An IGBT with a 40 mm square base, losing 100 W from a central strip of 15 x 36 mm, is pressed with 300 N onto this part, which must pass the heat to four heat pipes beneath it and offer a face flat within 0.05 mm. Measured from the flat face of the nickel-plated aluminium base below, the part sits in a recess 42.2 mm square and 0.45 mm deep with relieved corners, on 0.15 mm of solder; the pipes' flats, 6.8 mm wide and 10 mm apart on centres, lie 0.35 mm below that face and take 0.05 mm of solder. The device's face must end up at least 1.5 mm above the base, inside a frame opening 45 mm square, and 3,000 parts a year are soldered in at 170 °C.

Copper ETP solders directly and conducts at 388 W/m·K. Through 2.2 mm under the chip strip the drop is 100 x 0.0022 / (388 x 0.00054) = 1 K, and the plate also evens the load between the pipes.

The plate is 42 mm square, which leaves 0.1 mm of play on each side in the recess. Its corners stay square because the recess is relieved there. The underside is flat, as rolled, and lies 0.3 mm below the base's face, so 2.2 mm of thickness puts the top 1.9 mm above it, clear of the 1.5 mm asked.

A plain square needs no die: it is laser cut from 2.5 mm sheet and tumbled. The spare 0.3 mm is skimmed off after soldering, which makes the top flat whatever the joint did. The top edges are then broken by 0.3 mm, leaving 41.4 mm of flat for the 40 mm device, and the copper is treated against tarnish.

CAD program (build123d, mm):

```python
"""Contact plate. Origin in the middle of the soldered face."""

from build123d import *

PLATE_SIDE = 42
PLATE_T = 2.2
PLATE_BREAK = 0.3

with BuildPart() as plate:
    # Flat underneath
    with BuildSketch():
        Rectangle(PLATE_SIDE, PLATE_SIDE)
    extrude(amount=PLATE_T)
    chamfer(plate.edges().group_by(Axis.Z)[-1], PLATE_BREAK)

result = plate.part
```
